When a pool cleaner is lifted out, its water must run out through six openings in the floor, each 16 mm long and 20 mm wide, in a row across the body at 26 mm pitch. While it works, the pumps' suction of up to 9 kPa must shut the same openings from below. Measured forward from the openings' rear edge, they end at 16 mm. A clamping bar lies under the floor from 19 mm on and leaves a gap of 1.2 mm; its spacers, 5.8 mm across, stand at 25 mm, 37 mm to either side of the middle, and another seal's foot begins at 33.5 mm. Make the valve for them, for chlorinated water and 30,000 cleaners a year.

One flat flap can serve all six openings, since they open and shut together. EPDM stands chlorinated water and bends easily, and a sheet part needs only a steel-rule die.

The flap is 36 x 162 mm. It laps 4 mm past the openings' rear edge and 6 mm past the outer ones at the sides. In front it ends 1.5 mm short of the other seal's foot. Two 6 mm holes drop over the spacers, so it can't slide out of the clamp.

It is 1.5 mm thick, and the 1.2 mm gap squeezes it by a fifth. The free tongue behind the bar is 23 mm long. A hand's breadth of water in the body, about 1 kPa, folds it down. Under suction each opening supports it on four sides; taken as a simple strip over 16 mm, it sees 6 x 0.009 x 16² / 8 / 1.5² = 0.8 MPa.

The model, in FreeCAD:

```python
"""Drain flap. Sucked shut at work.

x points forward, and the openings' rear edge lies at x = -107; y = 0 is the body's middle. The face at z = 1.5 lies against the floor.
"""

import FreeCAD as App
import Part
from FreeCAD import Vector

DRAINS = 6
DRAIN_X = (-107, -91)
DRAIN_PITCH = 26
STRIP_X = -70
STRIP_T = 1.5
STRIP_SCREW_X = -82
STRIP_SCREWS = (-111, -37, 37, 111)


def about(middle, size):
    return middle - size / 2, middle + size / 2


DRAIN_FLAP = (DRAIN_X[0] - 4, STRIP_X - 5), about(0, DRAINS * DRAIN_PITCH + 6), 2
DRAIN_FLAP_HOLES, DRAIN_FLAP_HOLE_D = [(STRIP_SCREW_X, y) for y in STRIP_SCREWS[1:3]], 6

u, v, radius = DRAIN_FLAP
flap = Part.makeBox(u[1] - u[0], v[1] - v[0], STRIP_T, Vector(u[0], v[0], 0))
flap = flap.makeFillet(radius, [e for e in flap.Edges if e.BoundBox.ZLength > STRIP_T / 2])
for x, y in DRAIN_FLAP_HOLES:
    flap = flap.cut(Part.makeCylinder(DRAIN_FLAP_HOLE_D / 2, STRIP_T + 2, Vector(x, y, -1)))

result = flap
Part.show(result)
```
